A ring-shaped lamp head, 0.53 N in weight, hangs from a friction pivot. This piece links the two. Measure from the pivot axis; the ring's centre is 51 mm away.

- **Pivot side:** a slot 2.7 mm wide, shared with a 0.5 mm washer. An M3 screw passes through, and springs press on the faces with about 117 N. The slot's cheeks end in a dome of 4.5 mm radius, and its floor is 4.5 mm below the axis. The head swings at least 150°, over the top.
- **Ring side:** the outer wall starts at 6.5 mm. Inside is a flat seat, 6.3 mm wide and 9 mm long, facing down, 1.5 mm above the pivot's level. Below it there is round space of 6.3 mm about the centre line. An M3 countersunk screw comes down through the seat 5 mm behind the wall's face and reaches 5.1 mm past the seat.

The ring must sit level without adjustment. A hand may push 3 N at its far edge, 95 mm out. 50,000 a year.

The ring is kept level by a flat, not by the fitter. The shank is 6 mm round and 8.5 mm long, with a flat 1.5 mm above its axis along its whole length. The M3 screw draws this flat on the ring's seat, through 4.5 mm of thread tapped 5 mm from the collar.

At the pivot, a blade 2 mm thick leaves 0.2 mm of play beside the washer. Its end is a ball shape of 4 mm radius, 0.5 mm clear of the slot's floor, with a 3.2 mm hole for the screw. The hand's 3 N bends the shank at its screw hole with at most 3 × 83.5 = 250 N mm; on the 4.4 mm³ of section modulus left there, that is 57 MPa.

Between them, a collar 8 mm across and 1.5 mm thick ends at 6.5 mm, just in front of the ring's wall. Its other face is 5 mm from the pivot and passes the dome with 0.5 mm to spare.

C360 brass is turned from bar, milled to blade and flat, cross-drilled and tapped, then chromed.

The model, in OpenSCAD:

```openscad
// Tongue. The eye is at the origin, the shank points up and its flat faces +y.

$fn = 96;

EDGE = 0.3; // chamfers of turned pieces
M3 = 3;
PIVOT_HOLE = 3.2;
TONGUE_D = 8;
BLADE_T = 2;
COLLAR_T = 1.5;
PIVOT_REACH = 6.5;
SHANK_D = 6;
SHANK_L = 8.5;
SHANK_FLAT = 1.5; // the flat, above the axis, keys the ring level
SHANK_SCREW = 5; // its screw, from the collar

eps = 0.01;

// turned blank: ball end, collar and shank
module blank() {
    top = PIVOT_REACH + SHANK_L;
    steps = $fn / 4;
    rotate_extrude()
        polygon(concat(
            [for (i = [0 : steps]) let (a = -90 + 90 * i / steps)
                TONGUE_D / 2 * [cos(a), sin(a)]],
            [
                [TONGUE_D / 2, PIVOT_REACH],
                [SHANK_D / 2, PIVOT_REACH],
                [SHANK_D / 2, top - EDGE],
                [SHANK_D / 2 - EDGE, top],
                [0, top]
            ]
        ));
}

// both sides of the blade, below the collar
module cheeks() {
    for (side = [-1, 1])
        translate([side * (BLADE_T + TONGUE_D) / 2, 0, PIVOT_REACH - COLLAR_T - TONGUE_D])
            cube([TONGUE_D, 2 * TONGUE_D, 2 * TONGUE_D], center = true);
}

module flat() {
    translate([-SHANK_D / 2, SHANK_FLAT, PIVOT_REACH])
        cube([SHANK_D, SHANK_D, SHANK_L + eps]);
}

module pivot_hole() {
    rotate([0, 90, 0])
        cylinder(d = PIVOT_HOLE, h = 2 * TONGUE_D, center = true);
}

module screw_hole() {
    translate([0, 0, PIVOT_REACH + SHANK_SCREW])
        rotate([90, 0, 0])
            cylinder(d = M3, h = 2 * SHANK_D, center = true);
}

difference() {
    blank();
    cheeks();
    flat();
    pivot_hole();
    screw_hole();
}
```
